Black panel that fills the sloping window on the toe of a toy robot's white boot. The boot is made of a left and a right half that close sideways round it.

Datum: the lower end of the window, on the boot's middle; "up" is along the slope.
- Window: 21.9 mm long, about 30.5 mm wide at its widest, near 16 mm up, narrowing to both ends.
- Its sides lean inward by 1° toward the outside.
- Inside the boot, ribs support the panel from below. Their tops lie 4.15 mm under the window's plane, from −1 to 1.4 mm and from 20 to 22.4 mm up, starting 4 mm each side of the middle.
- The boot's wall overhangs both ends of the window. Within 7 mm of the middle, its underside comes down to about 2.9 mm under the window's plane at the lower end and 1.3 mm at the upper.
- The window is cut 4 mm deep. Along both sides the boot's wall goes on below the cut, as a ledge that reaches about 0.9 mm in from the window's side.
- The panel should bulge like a toe cap. It must not rattle out or be picked out by a child.
- 400,000 a year.

Because the boot closes round it, the panel can be trapped and needs no screw or glue. It is moulded in black ABS, which gives a clean colour break without paint.

Its outline follows the window with 0.15 mm of gap. A skirt reaches 4 mm below the window's plane. It just meets the ledges at the sides, and leaves 0.15 mm above the ribs. At each end a 14 mm wide tab runs on past the window, under the boot's wall and over the ribs. The tabs stop a pull outward. The ledges, and then the ribs, stop a push inward.

The face is a domed cap that rises about 4.5 mm above the window's plane. It is hollow behind, with 1.6 mm at the face and 1.3 mm in the skirt, so the face cools evenly and does not sink. The upper tab is 2.6 mm thick; it cools last and may sink, but out of sight.

The panel is symmetrical about the boot's middle, so one mould serves both feet. It parts at the foot of the skirt, and the gate sits on a hidden tab.

The model, in build123d:

```python
"""Toe panel. x runs up the slope from the lower end of the window, y across the boot, and z outward from the window's plane."""

import math
from bisect import bisect
from itertools import accumulate
from build123d import *

WALL = 1.6
DRAFT, RIB_DRAFT = 1.0, 0.6
GAP = 0.15  # round a piece that sits in another
TOE_SKIRT = 4
TOE_EDGE = [(0, 0), (0.5, 6), (2.2, 11.2), (8, 14.2), (14, 15.2), (18.6, 15.1), (21.3, 12), (21.8, 6), (21.9, 0)]  # (along, across)
TOE_ROWS = [(-0.4, 12.5, 4.6), (1.4, 14, 6.6), (4.5, 15.4, 8.1), (9, 16.2, 8.5), (14, 16.5, 7.8), (18.5, 16.5, 6.4), (22.4, 16.2, 5.2)]  # (along, half width, height)


def sin(degrees):
    return math.sin(math.radians(degrees))


def cos(degrees):
    return math.cos(math.radians(degrees))


def tan(degrees):
    return math.tan(math.radians(degrees))


def arch(height, left, right, depth, fullness, crown, past, spans, slope):
    """Half a section: a superellipse with a crowned front and drafted sides, begun a little past the parting."""
    fine = [(math.copysign(abs(cos(k / 2)) ** (2 / fullness), cos(k / 2)), sin(k / 2) ** (2 / fullness) if k % 360 else 0) for k in range(361)]
    run = [0, *accumulate(math.dist(a, b) for a, b in zip(fine, fine[1:]))]
    points = []
    for k in range(spans + 1):
        i = min(bisect(run, run[-1] * k / spans), 360)
        u, v = (a + (b - a) * (run[-1] * k / spans - run[i - 1]) / (run[i] - run[i - 1]) for a, b in zip(fine[i - 1], fine[i]))
        z = (depth + past) * v * (1 - crown * u * u) - past
        points.append(Vector((left + right) / 2 + u * ((right - left) / 2 - z * tan(DRAFT)), height + slope * z, z))
    ways = [Vector(-tan(DRAFT), slope * way, way) * (points[1].Z + past) for way in (1, -1)]
    return Wire([Edge.make_spline(points, ways, parameters=list(range(spans + 1)), scale=False), Edge.make_line(points[-1], points[0])])


def hull(rows, grow=0.0, shut=(False, False), ruled=False):
    """A half body lofted through rows (height, left, right, depth, fullness, crown), with its surface moved out by grow. Its ends are drafted."""
    sections, spans = [], 16 if max(row[4] for row in rows) > 3.5 else 10
    for k, (height, *sizes, fullness, crown) in enumerate(rows):
        below, above = rows[max(k - 1, 0)], rows[min(k + 1, len(rows) - 1)]
        leans = [math.atan2(way * (below[i] - above[i]), above[0] - below[0]) for i, way in ((1, -1), (2, 1), (3, 1))]
        lift, slope = grow * math.sin(max(leans, key=abs)), 0
        if k in (0, len(rows) - 1):
            lift = (grow if shut[k > 0] else -grow / 2) * (1 if k else -1)
            slope = tan(RIB_DRAFT) * (-1 if k else 1)
        moved = [size + way * (grow - lift * math.sin(lean)) / math.cos(lean) for size, way, lean in zip(sizes, (-1, 1, 1), leans)]
        sections.append(arch(height + lift, *moved, fullness, crown, 1 - grow / 5, spans, slope))
    return Solid.make_loft(sections, ruled)


def both_faces(points):
    """A whole outline from its upper half, which begins and ends on y = 0."""
    return [*((x, -y) for x, y in points), *points[-2:0:-1]]


def outline(points, z=0.0, grow=0.0, bend=0):
    """A closed wire through counterclockwise points, moved out by grow; it runs smoothly through corners of less than bend degrees."""
    spots, corners = [], []
    for k, point in enumerate(points):
        come, go = (Vector(point) - Vector(points[k - 1])).normalized(), (Vector(points[(k + 1) % len(points)]) - Vector(point)).normalized()
        spots.append(Vector(*point, z) + (come + go).cross(Vector(0, 0, 1)) * (grow / (1 + come.dot(go))))
        if come.get_angle(go) >= max(bend, 0.01):
            corners.append(k)
    if not corners:
        return Wire([Edge.make_spline(spots, periodic=True)])
    runs = [(spots * 2)[a:b + 1] for a, b in zip(corners, [*corners[1:], corners[0] + len(spots)])]
    return Wire([Edge.make_spline(run) if bend and len(run) > 2 else Edge.make_line(run[0], run[-1]) for run in runs])


def prism(points, z0, z1, at=None, draft=DRAFT, grow=0.0, bend=0):
    """The outline drawn from z0 up to z1. It has its size at the level "at", and narrows upward by draft."""
    at = z0 if at is None else at
    return Solid.make_loft([outline(points, z, grow + (at - z) * tan(draft), bend) for z in (z0, z1)], True)


def block(x0, x1, y0, y1, z0, z1):
    return Solid.make_box(x1 - x0, y1 - y0, z1 - z0, Plane((x0, y0, z0)))


def toe_window(grow=0.0, start=-TOE_SKIRT):
    return prism(both_faces(TOE_EDGE), start, 8, 0, DRAFT, grow, bend=42)


def toe_cap(grow=0.0):
    rows = [(along, -width, width, height, 3, 0) for along, width, height in TOE_ROWS]
    return Pos(0, 0, -TOE_SKIRT) * Rot(0, 0, -90) * hull(rows, grow)


with BuildPart() as part:
    add(toe_cap() & toe_window(-GAP))
    # A tab at each end lies under the boot's wall
    add([block(-2.1, 1.5, -7, 7, -TOE_SKIRT, -TOE_SKIRT + 1.1), block(20.5, 24, -7, 7, -TOE_SKIRT, -TOE_SKIRT + 2.6)])
    add(toe_cap(-WALL) & toe_window(-GAP - 1.3, -TOE_SKIRT - 1), mode=Mode.SUBTRACT)

result = part.part
```
